Inner half of a toy robot's left boot, which rolls on two wheels. Datum: floor under the knee, on the seam; depth inward, y rearward, z up, in mm.

- Outer half: 5 mm bosses with 2.3 x 10 screws at (y, z) = (-51, 8.5), (-16, 54.5), (34, 8.5), (-13, 67), heads on this side. The first three bosses end 1 deep, the last 5.2.
- Knee (0, 67): 8 mm journal; the thigh's face is 10.65 deep, and its round knee, 24.5 across, begins 14.2 deep. A toe pull puts 140 N on it.
- A link, 6 wide with a 7.8 eye, turns on the last boss, from 0.3 to 4.1 deep, and swings 14° each way, upward; two 1 mm wires leave beside it.
- Drive wheel (8, 12): 24 across, 10 wide, centred on the seam; its 2 mm axle ends 11 deep.
- Idler (-37, 5.5): 11 across, 10 wide, on a loose 2 x 20 pin.
- Motor (-22.4, 16.3): ends 19.0 deep, plus a 10 mm tail boss 2.3 long.
- The robot's mid-plane, with the other boot beyond it, is 30 deep.
- Sole clear of the floor; 100,000 a year.

With the robot's mid-plane 30 mm away, I let this half reach 28.2 mm from its seam. It is an ABS moulding with 1.8 mm walls that draws straight inward, so sole, foot, shin and the tongue at the knee are one piece. The tongue is thinner: 1.35 mm round its edge, which leaves the link's eye about 0.2 mm of room, and 1.5 mm on its face.

The knee's bore is 8.2 mm and backed by a collar to 3 mm of length. The toe pull then presses it with 140/(8 x 3) = 6 MPa.

Other bosses hold the drive. A 10.3 mm socket takes the motor's tail. The idler's pin sits in a stepped bore whose shoulder keeps it in. The drive axle gets a loose 2.4 mm bore, which backs it up when the toy is pressed down. The play of the axle's own bearings lets its end rise 0.18 mm, and the bore leaves 0.16 mm there, so it can rub a little in play too. With 0.8 N on it that takes 0.8 x 0.3 x 1 = 0.24 N mm, about 1% of the wheel's rated 22 N mm.

Half-windows in the sole let the wheels through, with edges sloped by 3° where the mould's halves meet. The sole ends 2 mm above the floor; half-skids at toe and heel come down to 0.7 mm. Wells sink the screw heads, thin webs tie the low ones to the sole, and a post lets the motor's wires be tied.

The part in CadQuery (millimetres):

```python
"""Left boot inner."""

import math
import cadquery as cq

WALL = 1.8  # limbs
THIN_WALL = 1.6  # floors, seats and ribs
DRAFT = 0.7
PIN_DRAFT = 0.55
SHELL_DRAFT = 1.5
SHUT_OFF = 3  # an opening's edge leans so much where the halves of the mould meet along it
RUNNING = 0.2  # play of a moulded journal, which runs greased
SCREW_HOLE_D = 2.6
WELL_D = 5.0
BOSS_D = 5.0
TUBE_D = 7.4
NEST = 1.0
KNEE_Z = 67
TIE_POST_D = 3
LINK_SPACING = 13  # the levelling link stands so far in front of hip and knee
LINK_X = -2.2
LINK_THICKNESS = 3.8
PANEL_PROUD = 0.8
KNEE_D = 24.5
KNEE_IN_X = 14.2
KNEE_JOURNAL_D = 8
SOLE = ((2, -56, 43, 27.2, 2.8), (4, -57, 44, 28.2, 2.8), (14.8, -56.6, 43.8, 28, 2.8), (16, -55.6, 42.8, 27, 2.8))
FOOT = ((10, -54, 41, 25.4, 2.8), (20, -52.7, 40, 24.6, 2.8), (26, -50, 38.5, 23.3, 2.8), (31, -44, 35, 21, 2.8), (34.5, -35, 28, 16.5, 2.8), (36.5, -24, 18, 10, 2.8))
SHIN = ((22, -21.5, 32, 20.5, 4.5), (40, -21.3, 24.5, 18.3, 5.5), (52, -21.2, 19.5, 17.4, 6), (60.5, -21, 16.2, 17, 6), (62, -20.2, 15.2, 16.2, 6))
TOE_CAP = ((-60, 13, 1), (48, 13, 1), (48, 31, 1), (28, 30, 2), (18, 23, -3), (-21, 24, -4), (-32, 23, 3), (-60, 25.8, 1))
SHIN_PANEL = ((-2, 34, 1), (10.3, 34, 1), (12.1, 53.8, -0.8), (13.3, 55.8, 0.8), (13.3, 60, 0.8), (-2, 60, 1))
ANKLE_Z, ANKLE_D, ANKLE_FACE_D, ANKLE_X, ANKLE_DISC_D, ANKLE_RECESS = 34, 25, 18.5, 23.6, 11.4, 0.8
TONGUE = ((-LINK_SPACING + 1, 61, 5.5), (2.5, 60, 5), (0, KNEE_Z, 8), (-LINK_SPACING, KNEE_Z, 5.5))
TONGUE_X, TONGUE_WALL = 10.5, 1.35
BOOT_SCREWS = ((-51, 8.5), (-16, 54.5), (34, 8.5))
SKIDS, SKID_X, SKID_Z = (-51.5, 38.5), 6, 0.7
LEAD_POST, LEAD_TIE_X = (-13, 31), -6  # the motor's wires are tied here
MODULE = 0.5
CENTRE_PLAY = 0.05
PINION_TEETH, FIRST_TEETH, SECOND_TEETH, OUTPUT_TEETH = 8, (28, 9), (32, 9), 36
SECOND_AT = MODULE * (OUTPUT_TEETH + SECOND_TEETH[1]) / 2 + CENTRE_PLAY
FIRST_AT = SECOND_AT + MODULE * (SECOND_TEETH[0] + FIRST_TEETH[1]) / 2 + CENTRE_PLAY
MOTOR_AT = FIRST_AT + MODULE * (FIRST_TEETH[0] + PINION_TEETH) / 2 + CENTRE_PLAY
CASE_WALL = 1.5
CASE_X, CASE_TILT = 7.5, 8
END_PLAY, MOTOR_END_PLAY = 0.4, 0.2  # behind a pin, and behind the motor
SHAFT_D = 2
SHAFT_BORE = 2.1
IDLER_PIN_LENGTH = 20
MOTOR_LENGTH = 25
MOTOR_TAIL_D = 10
AXLE_Y = 8
TYRE_D = 24
ROLLER_WIDTH = 10
TYRE_ROOM = 1.5  # beside the roller, in the sole
IDLER_Y, IDLER_D = -37, 11
IDLER_CORE_D, IDLER_CORE_DEPTH = 1.4, 14.5  # a narrower hole cores its bosses out behind the pin


def tan(degrees):
    return math.tan(math.radians(degrees))


def polar(radius, degrees):
    return radius * math.cos(math.radians(degrees)), radius * math.sin(math.radians(degrees))


def grown(circles, by):
    return [(u, v, r + by) for u, v, r in circles]


def corners(width, height, radius, u=0.0, v=0.0):
    """The circles of a rounded rectangle."""
    a, b = width / 2 - radius, height / 2 - radius
    return [(u - a, v - b, radius), (u + a, v - b, radius), (u + a, v + b, radius), (u - a, v + b, radius)]


def band(work, circles):
    """The closed line that a band takes round the circles, counter-clockwise."""
    normals = []
    for (u0, v0, r0), (u1, v1, r1) in zip(circles, [*circles[1:], circles[0]]):
        normals.append(math.atan2(v1 - v0, u1 - u0) - math.acos((r0 - r1) / math.hypot(u1 - u0, v1 - v0)))
    on = lambda c, a: (c[0] + c[2] * math.cos(a), c[1] + c[2] * math.sin(a))
    work = work.moveTo(*on(circles[0], normals[-1]))
    for k, circle in enumerate(circles):
        start, end = normals[k - 1], normals[k]
        sweep = (end - start) % math.tau if circle[2] > 0 else -((start - end) % math.tau)
        work = work.threePointArc(on(circle, start + sweep / 2), on(circle, end))
        work = work.lineTo(*on(circles[(k + 1) % len(circles)], end))
    return work.close()


def prism(x, circles, length, draft=DRAFT):
    """That outline, extruded inwards (to -X) from x. It narrows by the draft, or widens if this is negative."""
    near = band(cq.Workplane("YZ", origin=(x, 0, 0)), circles)
    far = band(cq.Workplane("YZ", origin=(x - length, 0, 0)), grown(circles, -length * tan(draft)))
    return cq.Workplane(obj=cq.Solid.makeLoft([near.val(), far.val()], True))


def turned(at, points):
    """A half section (radius, height), revolved about the line that runs to -X from a point."""
    plane = cq.Plane(origin=at, xDir=(0, 0.8, -0.5), normal=(0, 0.5, 0.8))
    return cq.Workplane(plane).polyline(points).close().revolve(360, (0, 0, 0), (0, 1, 0))


def peg(at, d, length, draft=DRAFT):
    return turned(at, [(0, 0), (d / 2, 0), (d / 2 - length * tan(draft), length), (0, length)])


def bore(at, d, depth, lead=0.3, draft=0.0):
    """A hole with a lead-in."""
    return turned(at, [(0, -0.5), (d / 2 + lead, -0.5), (d / 2 + lead, 0), (d / 2, lead), (d / 2 - depth * tan(draft), depth), (0, depth)])


def boss(at, length, d=BOSS_D):
    """A screw boss, from its tip back to its wall."""
    return turned(at, [(0, 0), (d / 2 - 0.3, 0), (d / 2, 0.3), (d / 2 + length * tan(DRAFT), length), (0, length)])


def tube(at, length):
    """The pillar round a screw's well, from the joint back to its wall. The mating boss nests in its tip."""
    tip = [(0, 0), (BOSS_D / 2 + 0.05, 0), (BOSS_D / 2 + 0.25, -NEST), (TUBE_D / 2, -NEST)]
    return turned(at, [*tip, (TUBE_D / 2 + length * tan(DRAFT), length), (0, length)])


def well(at, length, hole=SCREW_HOLE_D):
    """The screw's hole through the joint, and the well that its head lies in."""
    return turned(at, [(0, -0.5), (hole / 2, -0.5), (hole / 2, THIN_WALL), (WELL_D / 2, THIN_WALL), (WELL_D / 2 + length * tan(DRAFT), length), (0, length)])


def spacing(a, b):
    return math.hypot(b[0] - a[0], max(abs(v - u) for u, v in zip(a[1:4], b[1:4])))


def running(steps):
    """The distance covered before each step, and after the last."""
    run = [0]
    for step in steps:
        run.append(run[-1] + step)
    return run


def through(rows):
    """Closely spaced rows on curves that pass through the given ones and never overshoot them."""
    steps = [spacing(a, b) for a, b in zip(rows, rows[1:])]
    rates = [[(v - u) / h for u, v in zip(a, b)] for a, b, h in zip(rows, rows[1:], steps)]
    slopes = [rates[0], *([2 * p * q / (p + q) if p * q > 0 else 0 for p, q in zip(a, b)] for a, b in zip(rates, rates[1:])), rates[-1]]
    fine = []
    for k, h in enumerate(steps):
        count = math.ceil(h / 0.3)
        for t in (i / count for i in range(count)):
            fine.append([(1 + 2 * t) * (1 - t) ** 2 * a + t * (1 - t) ** 2 * h * p + t * t * (3 - 2 * t) * b + t * t * (t - 1) * h * q
                         for a, b, p, q in zip(rows[k], rows[k + 1], slopes[k], slopes[k + 1])])
    return [*fine, list(rows[-1])]


def between(rows, column, value):
    """The row at which that rising column has the value."""
    k = min(max(sum(r[column] <= value for r in rows), 1), len(rows) - 1)
    a, b = rows[k - 1], rows[k]
    t = min(max((value - a[column]) / (b[column] - a[column]), 0), 1)
    return [u + (v - u) * t for u, v in zip(a, b)]


def inset(fine, wall):
    """The rows of the surface that lies one wall further in (further out, if the wall is negative)."""
    reach, way = abs(wall), math.copysign(1, wall)
    z0, z1 = fine[0][0], fine[-1][0]
    rows = []
    for row in fine:
        z = z0 + wall + (row[0] - z0) * (z1 - z0 - 2 * wall) / (z1 - z0)
        ring = [(between(fine, 0, z + reach * math.sin(a)), reach * math.cos(a)) for a in (math.pi * k / 32 for k in range(-16, 17))]
        edge = lambda column, sign: sign * way * min(way * sign * r[column] - gap for r, gap in ring)
        rows.append([z, edge(1, -1), edge(2, 1), max(edge(3, 1), 0.5), ring[16][0][4]])
    return rows


def arch(middle, across, rise, fullness, past):
    """Half an outline that stands on the parting: fullness 2 is an ellipse, 6 nearly square. It leans in by its draft."""
    turns = [k * math.pi / 400 for k in range(401)]
    highs = [abs(math.sin(t)) ** (2 / fullness) if 0 < k < 400 else 0 for k, t in enumerate(turns)]
    lean = min(tan(SHELL_DRAFT) * rise.Length / across.Length, 0.5)
    under = rise.normalized() * past
    fine = [middle - under * (1 - h) + rise * h + across * ((1 - lean * h) * math.copysign(abs(math.cos(t)) ** (2 / fullness), math.cos(t))) for t, h in zip(turns, highs)]
    run = running((b - a).Length for a, b in zip(fine, fine[1:]))
    spots = [(s, *p.toTuple()) for s, p in zip(run, fine)]
    points = [cq.Vector(*between(spots, 0, run[-1] * k / 16)[1:]) for k in range(17)]
    ways = [((rise + under) * way - across * lean).normalized() * (run[-1] / 16) for way in (1, -1)]
    return cq.Wire.assembleEdges([
        cq.Edge.makeSpline(points, tangents=ways, parameters=list(range(17)), scale=False),
        cq.Edge.makeLine(points[-1], points[0]),
    ])


def skin(rows, wall=0.0, past=0.0):
    """Half a smooth body, lofted up Z through rows (z, from, to, depth, fullness). It stands on the YZ plane and bulges to -X.
    wall: the surface so far inside. past: it runs on so far beyond the parting."""
    fine = inset(through(rows), wall) if wall else through(rows)
    run = running(spacing(a, b) for a, b in zip(fine, fine[1:]))
    fine = [[*row, s] for row, s in zip(fine, run)]
    count = min(3 * len(rows), 30)
    even = [between(fine, 5, run[-1] * k / (count - 1)) for k in range(count)]
    wires = []
    for z, start, end, depth, fullness, _ in even:
        share = (z - even[0][0]) / (even[-1][0] - even[0][0])
        rise = cq.Vector(-1, 0, tan(1) * ((1 - share) ** 3 - share ** 3)) * depth
        wires.append(arch(cq.Vector(0, (start + end) / 2, z), cq.Vector(0, (end - start) / 2, 0), rise, fullness, past))
    return cq.Workplane(obj=cq.Solid.makeLoft(wires))


LINK_JOINT_X = LINK_X - LINK_THICKNESS / 2 - 0.1 - NEST


def on_train(along):
    """y and z of a place on the gear train, so far from the axle."""
    return AXLE_Y - polar(along, CASE_TILT)[0], TYRE_D / 2 + polar(along, CASE_TILT)[1]


def knee_scoop(wall=0.0):
    """Room for the thigh's round knee."""
    return peg((-(KNEE_IN_X - 0.3 - wall), 0, KNEE_Z), KNEE_D + 0.8 + 2 * wall, 9, -2)


def ankle_boss(wall=0.0):
    return turned((0, 0, ANKLE_Z), [(0, 8), (ANKLE_D / 2 - wall + 0.2, 8), (ANKLE_D / 2 - wall, ANKLE_X - 3.2 - wall / 2), (ANKLE_FACE_D / 2 - wall / 2, ANKLE_X - wall), (0, ANKLE_X - wall)])


def boot_room(wall):
    """The hollow of a boot half, or the surface so far inside its skin."""
    return (
        skin(FOOT, wall, 1.0)
        .union(skin(SHIN, wall, 1.5).cut(knee_scoop(wall)))
        .union(skin(SOLE, wall, 2.0))
        .union(ankle_boss(wall + 0.3))
        .union(prism(1, grown(TONGUE, -TONGUE_WALL * wall / WALL), TONGUE_X + 1 - wall * 0.85))
    )


def boot_half():
    panel = band(cq.Workplane("XZ", origin=(0, -12, 0)), [(-u, v, r) for u, v, r in reversed(SHIN_PANEL)]).extrude(14)
    idler = (-(ROLLER_WIDTH / 2 + 0.3), IDLER_Y, IDLER_D / 2)
    boot = skin(FOOT).union(skin(SOLE)).union(skin(SHIN))
    boot = boot.union(skin(FOOT, -0.7).intersect(prism(1, TOE_CAP, 30, 1)))
    boot = boot.union(skin(SHIN, -PANEL_PROUD).intersect(panel))
    boot = boot.union(ankle_boss()).union(prism(0, TONGUE, TONGUE_X))
    for y in SKIDS:
        boot = boot.union(prism(0, corners(3.4, 2.4, 0.6, y, SKID_Z + 1.2), SKID_X, 2))
    boot = boot.cut(knee_scoop()).cut(boot_room(WALL))
    # windows for the two rollers
    boot = boot.cut(prism(1, corners(20.5, 7, 0.8, AXLE_Y, 1.6), ROLLER_WIDTH / 2 + TYRE_ROOM + 1, SHUT_OFF))
    boot = boot.cut(prism(1, corners(12.4, 7, 0.8, IDLER_Y, 1.6), ROLLER_WIDTH / 2 + 1.5 - 0.2, SHUT_OFF))
    # bearings of the knee and the idler
    boot = boot.union(peg((-(TONGUE_X - 3), 0, KNEE_Z), KNEE_JOURNAL_D + 2.6, 2, -DRAFT))
    boot = boot.union(boss(idler, 24).cut(boot_outside))
    boot = boot.cut(peg((-(TONGUE_X - 3.5), 0, KNEE_Z), KNEE_JOURNAL_D + RUNNING, 4, 0))
    # the idler's pin is shut in between the shoulders of its two bores
    boot = boot.cut(bore(idler, SHAFT_BORE, IDLER_PIN_LENGTH / 2 + END_PLAY - abs(idler[0]), draft=PIN_DRAFT))
    return boot.cut(peg(idler, IDLER_CORE_D, IDLER_CORE_DEPTH, PIN_DRAFT))


# what lies beyond the parting and outside the middle of the wall: bosses and ribs end there
boot_outside = cq.Workplane(origin=(-75.2, 0, 0)).box(150, 300, 300).cut(boot_room(0.9))


def floor_webs(start):
    """Ties the low screw bosses to the sole."""
    return [prism(-start, corners(1.2, 4.4, 0.2, y, z - 4), 24, -DRAFT) for y, z in BOOT_SCREWS if z < 20]


def ankle_recess():
    return peg((-(ANKLE_X - ANKLE_RECESS), 0, ANKLE_Z), ANKLE_DISC_D + 0.1, 2, -5)


def tongue_slot():
    """The levelling link and the motor's wires leave the boot here."""
    return prism(1, [(-16.5, KNEE_Z + 1.8, 0.7), (-5.2, KNEE_Z + 1.8, 0.7), (-5.2, KNEE_Z + 10, 0.7), (-21, KNEE_Z + 10, 0.7)], 1.15 - LINK_X + LINK_THICKNESS / 2, SHUT_OFF)


def boot_tubes():
    return [(-NEST, y, z) for y, z in BOOT_SCREWS] + [(LINK_JOINT_X, -LINK_SPACING, KNEE_Z)]


def make_left_boot_inner():
    axle = (-ROLLER_WIDTH / 2 - 1.3, *on_train(0))  # a loose bore, which backs the axle up when the toy is pressed down
    motor = (CASE_X - CASE_WALL - MOTOR_LENGTH - MOTOR_END_PLAY, *on_train(MOTOR_AT))
    toe, shin, heel, link = boot_tubes()
    boot = boot_half()
    inner = [tube(at, 26) for at in (toe, shin, heel)] + floor_webs(NEST + 0.3) + [boss(axle, 24), peg(motor, MOTOR_TAIL_D + 3, 8, -DRAFT)]
    inner += [prism(-0.3, corners(4, BOSS_D, 0.3, toe[1] - 5, toe[2]), 14, -DRAFT), boss((LEAD_TIE_X + 3, *LEAD_POST), 18, TIE_POST_D)]
    for feature in inner:
        boot = boot.union(feature.cut(boot_outside))
    boot = boot.union(tube(link, TONGUE_X - 0.8 + LINK_JOINT_X))
    boot = boot.union(peg(link, TUBE_D + 1.3, TONGUE_X - 0.8 + LINK_JOINT_X))
    for at in boot_tubes():
        boot = boot.cut(well(at, 27))
    boot = boot.cut(bore(axle, SHAFT_D + 0.4, 18, draft=PIN_DRAFT))
    boot = boot.cut(bore(motor, MOTOR_TAIL_D + 0.3, 2.7, draft=PIN_DRAFT))
    boot = boot.cut(tongue_slot())
    return boot.cut(ankle_recess().cut(peg((2 - ANKLE_X, 0, ANKLE_Z), ANKLE_DISC_D - 1, 5, 5)))


result = make_left_boot_inner()
```
